- To lower a hydraulic lift, this pin pushes a 7 mm steel ball off its seat; a spring then draws it back.
- Datum: the rocker's face at rest, measured along the pin.
- Guide bore: 10 mm diameter, from 8 to 43. Beyond it a 4 mm throat leads to the ball, whose underside is at 46.3.
- A 3.5 mm drain leaves the bore at 37.5. Oil must flow round the pin to it at 1.6 l/min.
- Return spring: 7.5 mm inside, 9.5 outside, 17 long as fitted, its far end against the bore's end at 43.
- An O-ring 7 x 1.5 keeps oil in, at reservoir pressure.
- Motion: 3.8 mm, the first 1 mm free. The rocker tilts by up to 17.5 degrees as it pushes.
- Force on the ball: 340 N.
- 1,500 needed each year.

The pin has to seal at one end and let oil past at the other, so it is stepped.

- **Land:** 9.95 mm diameter and 26 long. It guides the pin and carries the O-ring, which stays in the bore over the whole stroke. After 3.8 mm its top is at 29.8, still below the drain.
- **Stem:** 7 mm, inside the return spring, which rests on the land.
- **Nose:** 2.5 mm diameter and 8 long. In the 4 mm throat it leaves 7.7 mm² for the oil, about 3.5 m/s. It carries 340 / 4.9 = 69 MPa.
- **Length 45.3:** stops 1 mm short of the ball, so the ball can seat fully.
- **Foot:** coned at 27 degrees to a 4 mm flat, so the tilting rocker never catches its outer edge.

A ball presses on a very small spot, so the pin is C45 hardened to 48 HRC. It is turned, hardened, ground on the land and blackened.

The model, in OpenSCAD:

```openscad
// Release pin.

$fn = 96;

eps = 0.01;

PLAY = 0.05;  // running fits, off the shaft
BLOCK_TOP = 38;
REGULATOR_L = 36;
BALL_D = 7;
CHECK_SPRING_L = 14;
CHECK_SPRING_D = 6.5;
CHECK_WIRE = 0.5;
RELEASE_D = 10;
RELEASE_LAND = 26;
RELEASE_RING_Z = 17;
RELEASE_GAP = 1;
ROCKER_TAB = -64;
BALL_NEST = sqrt(pow(BALL_D, 2) - pow(CHECK_SPRING_D - 2 * CHECK_WIRE, 2)) / 2;
RELEASE_BALL = BLOCK_TOP - REGULATOR_L - CHECK_SPRING_L - BALL_NEST;
RELEASE_L = RELEASE_BALL - BALL_D / 2 - RELEASE_GAP - ROCKER_TAB;

// Revolved about z from [diameter, z] corners.
module turned(outline) {
    rotate_extrude()
        polygon([for (p = outline) [p[0] / 2, p[1]]]);
}

module ring(outside, inside, length, z = 0) {
    translate([0, 0, z])
        difference() {
            cylinder(d = outside, h = length);
            translate([0, 0, -eps])
                cylinder(d = inside, h = length + 2 * eps);
        }
}

d = RELEASE_D - PLAY;
nose = RELEASE_L - 8;

module release() {
    difference() {
        turned([
            [0, 0], [4, 0], [d, 1.5], [d, RELEASE_LAND], [7, RELEASE_LAND],
            [7, nose], [2.5, nose], [2.5, RELEASE_L], [0, RELEASE_L]
        ]);
        ring(RELEASE_D, 7.6, 2, RELEASE_RING_Z);  // O-ring 7 x 1.5
    }
}

release();
```
